One finger of a small robot gripper sits on a micro servo and must also turn its partner equally and oppositely, from just shut to 30 degrees open. Zero is the servo's axis at the top of its horn: an M2.5 x 10 screw holds the finger down on the shaft, the horn's arm has a screw hole 12 mm forward and 1.9 mm toward the partner, and the partner turns on a parallel axis 15.2 mm away with ten teeth of module 1.5, 20 degrees, 7 mm high. A 9 x 7 x 2 mm rubber pad ends 37.6 mm out, and the two pads must be parallel on a 15 mm cube. The servo stalls at 0.22 N m; 50 are needed a year, for indoor use.

Gear and finger are one piece, so nothing can slip between them. Ten teeth of module 1.5 have a 15 mm pitch circle; the 15.2 mm centres and 0.1 mm of thinning give printed flanks some play. A stall on a gripped piece puts half the torque through the mesh: 0.11 N m / 7.5 mm = 15 N, or about 7 MPa at the tooth's root. Solid PLA takes that, printed flat in 0.1 mm layers for clean flanks.

The pad's seat is tilted 10 degrees, so that the rubber's face points at the finger's axis. The two faces are then parallel when 15.2 mm apart, right for the cube. The seat leaves 4 mm of the 5.8 mm finger at its thinnest.

The shaft screw's head is sunk 3.6 mm, which lets the 10 mm screw reach well into the shaft. A small screw through the horn's arm carries the torque.

The model, in CadQuery:

```python
"""Driven finger."""

from math import acos, cos, degrees, radians, sin, tan
import cadquery as cq

SMALL_PILOT = 1.7
MODULE, TEETH, PRESSURE_ANGLE, GEAR_CENTRES, BACKLASH = 1.5, 10, 20, 15.2, 0.1
FINGER_L = 37.5
FINGER_W = 5.8
FINGER_T = 7
FINGER_GAP = 5.6
FINGER_SINK = 3.6
PAD_L, PAD_T, PAD_REACH, PAD_TILT = 9, 2, 37.6, 10  # each rubber tip's face points at its finger's axis: the two are parallel 15.2 apart
FINGER_MIDDLE = GEAR_CENTRES / 2 - FINGER_GAP / 2 - FINGER_W / 2
MICRO_HORN_R = 12
MICRO_HORN_HOLE = (-MICRO_HORN_R, -FINGER_MIDDLE)


def polar(r, angle):
    return (r * cos(radians(angle)), r * sin(radians(angle)))


def gear_outline():
    """An involute gear with a gap between teeth toward -y."""
    pitch = MODULE * TEETH / 2
    base, tip, root = pitch * cos(radians(PRESSURE_ANGLE)), pitch + MODULE, pitch - 1.25 * MODULE

    def involute(r):
        return degrees(tan(acos(base / r)) - acos(base / r))

    def flank(r, way, middle):
        half = 90 / TEETH - degrees(BACKLASH / 2 / pitch) + involute(pitch) - involute(max(r, base))
        return polar(r, middle + way * half)

    radii, step = [base + (tip - base) * (k / 4) ** 2 for k in range(5)], 360 / TEETH
    first = -90 + step / 4
    outline = cq.Workplane("XY").moveTo(*flank(root, -1, first))
    for middle in [first + k * step for k in range(TEETH)]:
        outline = (
            outline.lineTo(*flank(base, -1, middle))
            .spline([flank(r, -1, middle) for r in radii[1:]], includeCurrent=True)
            .threePointArc(polar(tip, middle), flank(tip, 1, middle))
            .spline([flank(r, 1, middle) for r in radii[-2::-1]], includeCurrent=True)
            .lineTo(*flank(root, 1, middle))
            .threePointArc(polar(root, middle + step / 2), flank(root, -1, middle + step))
        )
    return outline.close()


# seat for the pad
seat = (
    cq.Workplane("XY")
    .box(2 * PAD_L, 2 * PAD_T, FINGER_T, centered=(True, True, False))
    .translate((-PAD_REACH, 0, 0))
    .rotate((0, 0, 0), (0, 0, 1), PAD_TILT)
)

bar = (
    cq.Workplane("XY")
    .box(FINGER_L, FINGER_W, FINGER_T, centered=(True, True, False))
    .edges("|Z")
    .fillet(0.6)
    .translate((-FINGER_L / 2, -FINGER_MIDDLE, 0))
    .cut(seat)
)

pilot = cq.Workplane("XY").moveTo(*MICRO_HORN_HOLE).circle(SMALL_PILOT / 2).extrude(FINGER_T - 1.2)

finger = (
    gear_outline()
    .extrude(FINGER_T)
    .union(bar)
    .faces(">Z")
    .workplane(origin=(0, 0, FINGER_T))
    .cboreHole(2.7, 5.4, FINGER_SINK)
    .cut(pilot)
)

result = finger
```
